**Free-running axle for a toy's rear wheels**

Distances are from the middle of the frame, equal on both sides.

- Turns in 2.3 mm holes of two wooden plates, outer faces at 19.6 mm.
- Collars, from 19.9 to 22.9 mm, keep it centred. They have round bores of 1.96 mm and must grip it.
- Wheels start at 22.9 mm. Their bores are D-shaped, 1.9 mm across and 1.4 mm over the flat where they grip, from 26.6 mm to a floor at 30 mm. The axle must reach that floor.
- A child slides the collars on first, then pushes the wheels home with up to 100 N.
- Each wheel carries up to 15 N, at 27.4 mm. There is no drive torque.
- Use is indoors; 20,000 are needed a year.

Bores and holes fix 2 mm wire, and the wheels' floors fix the length at 60 mm. What is left is where the flats begin.

The collars want a round shaft and the wheels a flat one. A flat that began at the wheel's face could stop the wheel early on its shoulder. So each flat, 0.5 mm deep, begins at 21.4 mm, halfway under the collar. The collar's inner half grips the full round, and the wheel runs freely up to the axle's end.

Bending is mild: 15 N x 6 mm / 0.48 mm³ = 190 MPa at the flat's shoulder. C45 wire carries that easily and takes the push on its end. It is nickel-plated against rust.

Both ends are chamfered by 0.3 mm to find the bores. The wire is cropped, then its ends are chamfered and its flats milled. Pressed flats would push aside a fifth of the section and swell the wire beyond 2 mm, just where the collars and wheels go on.

The model, in build123d:

```python
"""Rear axle."""

from build123d import *

PLY = 2.5
SHAFT_D = 2
FLAT_DEPTH = 0.5
END_PLAY = 0.3
LEAD_IN = 0.3
REAR_INSIDE = 34.2  # between the plates' inner faces
WHEEL_W = 9
FRONT_TRACK = 73.6  # over the wheels
FACE_SINK = 0.9
AXLE_SINK = 1
COLLAR_L = 3
REAR_OUT = REAR_INSIDE / 2 + PLY
REAR_FLAT = REAR_OUT + END_PLAY + COLLAR_L / 2
REAR_TRACK = 2 * (REAR_OUT + END_PLAY + COLLAR_L + WHEEL_W)
FRONT_AXLE_L, REAR_AXLE_L = (track - 2 * (FACE_SINK + AXLE_SINK) for track in (FRONT_TRACK, REAR_TRACK))
BESIDE = (Align.MIN, Align.CENTER, Align.MIN)
length = REAR_AXLE_L
flats_from = REAR_FLAT

with BuildPart() as rod:
    Cylinder(SHAFT_D / 2, length)
    chamfer(rod.edges().filter_by(GeomType.CIRCLE), LEAD_IN)
    if flats_from:
        with Locations(*[(SHAFT_D / 2 - FLAT_DEPTH, 0, z) for z in (flats_from, -length / 2)]):
            Box(SHAFT_D, SHAFT_D, length / 2 - flats_from, align=BESIDE, mode=Mode.SUBTRACT)

result = rod.part
```
